A side panel of a factory vehicle hangs 78 mm outside the steel side wall of the frame, measured from the wall's face to the panel's inner face. Between its ends the 2 mm panel needs support at single M4 x 6 screws, and this part provides one such point. The rubber edge of a cable window in the wall begins 13 mm above or below the screw's axis, depending on the place. Someone may push on the panel at the screw with 300 N. The frame is welded and powder coated, for indoor use. With eight in each of 60 vehicles, 480 are made a year.

This is a bracket from a wall to a screw, so I fold an L from 4 mm S235 and weld the end of its long leg to the wall. Laser and press brake suit it, and it needs no tool of its own.

The M4 x 6 screw passes 2 mm of panel and leaves 4 mm for the thread. That is one diameter, and it sets the sheet thickness. The stay is 16 mm high, 8 mm to each side of the screw, and so stays 5 mm clear of the window's rubber edge.

The long leg lies beside the screw, with its middle 20 mm from the axis. A push of 300 N therefore bends it with 6 Nm. Its section of 16 × 4²/6 = 43 mm³ sees about 145 MPa with the direct load, below the 235 MPa yield. The thread is cut after welding, when the stay's place is fixed.

The part in FreeCAD (millimetres):

```python
"""Panel stay.

x counts from the vehicle's middle: the wall's face is at x = 395 and the panel's inner face at x = 473. The screw's axis is at y = 0, z = 0, and z is up.
"""

import math

import FreeCAD as App
import Part
from FreeCAD import Vector

skin_t = 2
wall_t = 4
body_x = 475
base_x = 395


def folded(a, b, c, t, z):
    """The section of a bent sheet: one face runs through the points, and the metal lies to its left."""
    # a to b runs along +x, b to c along +y
    bend = Vector(b[0] - 2 * t, b[1] + 2 * t, z)
    middle = Vector(math.sqrt(0.5), -math.sqrt(0.5), 0)
    down, right = Vector(0, -1, 0), Vector(1, 0, 0)

    near = [bend + d * (2 * t) for d in (down, middle, right)]
    far = [bend + d * t for d in (down, middle, right)]
    near_start, near_end = Vector(a[0], a[1], z), Vector(c[0], c[1], z)
    far_start, far_end = Vector(a[0], a[1] + t, z), Vector(c[0] - t, c[1], z)

    edges = [
        Part.LineSegment(near_start, near[0]).toShape(),
        Part.Arc(*near).toShape(),
        Part.LineSegment(near[2], near_end).toShape(),
        Part.LineSegment(near_end, far_end).toShape(),
        Part.LineSegment(far_end, far[2]).toShape(),
        Part.Arc(*far[::-1]).toShape(),
        Part.LineSegment(far[0], far_start).toShape(),
        Part.LineSegment(far_start, near_start).toShape(),
    ]
    return Part.Face(Part.Wire(edges))


x = body_x - skin_t
part = folded((base_x, -22), (x, -22), (x, 10), wall_t, -8).extrude(Vector(0, 0, 16))
part = part.cut(Part.makeCylinder(4 / 2, 2 * 6, Vector(x - 6, 0, 0), Vector(1, 0, 0)))

result = part
Part.show(result)
```
